On a small field vehicle, one piece must hold a steering head and its gearbox in line on a post. The post's flat face, 50 mm wide with a 3 mm wall, is 37 mm from the steering axis. Heights are from the ground: a 36 mm head tube runs from a collar at 403 mm up to 459 mm, and a 40 mm round gearbox starts at 505 mm. Between them turns a coupling, 30 mm in diameter, from 469 to 504 mm. Separate caps close both grips from outside with M4 screws, 25 mm either side of the axis.

The wheel below brings up to 420 N fore and aft at the ground, and the motor up to 18 N m. Rain and mud reach everything. Two a year.

The coupling needs both bores on one axis, so they are cut in one block and one set-up. Milling from 6061-T6 suits two a year, and black anodising protects it.

The block is 60 mm wide and 120 mm high. A window from 463 to 505 mm leaves a 15 mm web, 7 mm clear of the coupling. The clamp faces stop 0.5 mm short of the axis, so the caps pull tight before they touch.

Three M6 threads at 416, 450 and 514 mm take screws through the post. The wheel's push makes about 420 × 0.46 = 193 N m there. At 6.7 kN a screw and a friction of 0.15, the joint holds about 108 N m. Two 5 mm dowels, set diagonally 52 mm apart, take the rest, about 1.6 kN each. Behind the bores 17 to 19 mm of metal remains for the M6 threads.

CAD program (CadQuery, mm):

```python
"""Steering bracket. The fixed halves of two clamps on one web; the coupling turns in the window between them."""

import cadquery as cq

TUBE = 50
HALF = TUBE / 2
WIDTH = 1200  # of the vehicle's frame; the post's face is flush with its side
LEG_X = WIDTH / 2 - HALF
DOWEL = 5
DOWEL_HOLE = 14
STEER_MOTOR_FRAME = 40
STEER_X = 637
HEAD_W = 60
HEAD_BACK = STEER_X - LEG_X - HALF
HEAD_WEB = 15
SPLIT = 1
HEAD_CLAMP, GEAR_CLAMP = (403, 463), (505, 523)  # heights of the bracket's two clamps
CLAMP_Y, HEAD_SCREWS, GEAR_SCREWS, CLAMP_TAPPED = 25, (411, 433, 455), (514,), 13
POST_SCREWS = (416, 450, 514)
POST_DOWELS = ((14, 411), (-14, 455))  # y, z
HEAD_TUBE_D = 36

CLAMPS = ((HEAD_CLAMP, HEAD_TUBE_D), (GEAR_CLAMP, STEER_MOTOR_FRAME))  # heights, bore

bracket = cq.Workplane("XY", origin=(-HEAD_BACK, 0, HEAD_CLAMP[0])).box(
    HEAD_BACK - SPLIT / 2, HEAD_W, GEAR_CLAMP[1] - HEAD_CLAMP[0], centered=(False, True, False)
)
window = cq.Workplane("XY", origin=(HEAD_WEB - HEAD_BACK, 0, HEAD_CLAMP[1])).box(
    HEAD_BACK - HEAD_WEB, HEAD_W, GEAR_CLAMP[0] - HEAD_CLAMP[1], centered=(False, True, False)
)
bracket = bracket.cut(window)

for (z0, z1), d in CLAMPS:
    bracket = bracket.cut(cq.Workplane("XY", origin=(0, 0, z0)).circle(d / 2).extrude(z1 - z0))

clamp_screws = [(s * CLAMP_Y, z) for z in HEAD_SCREWS + GEAR_SCREWS for s in (-1, 1)]
bracket = bracket.cut(
    cq.Workplane("YZ", origin=(-SPLIT / 2, 0, 0)).pushPoints(clamp_screws).circle(4 / 2).extrude(-CLAMP_TAPPED)
)
bracket = bracket.cut(
    cq.Workplane("YZ").pushPoints([(0, z) for z in POST_SCREWS]).circle(6 / 2).extrude(-HEAD_BACK)
)
bracket = bracket.cut(
    cq.Workplane("YZ", origin=(-HEAD_BACK, 0, 0)).pushPoints(POST_DOWELS).circle(DOWEL / 2).extrude(DOWEL_HOLE)
)

result = bracket
```
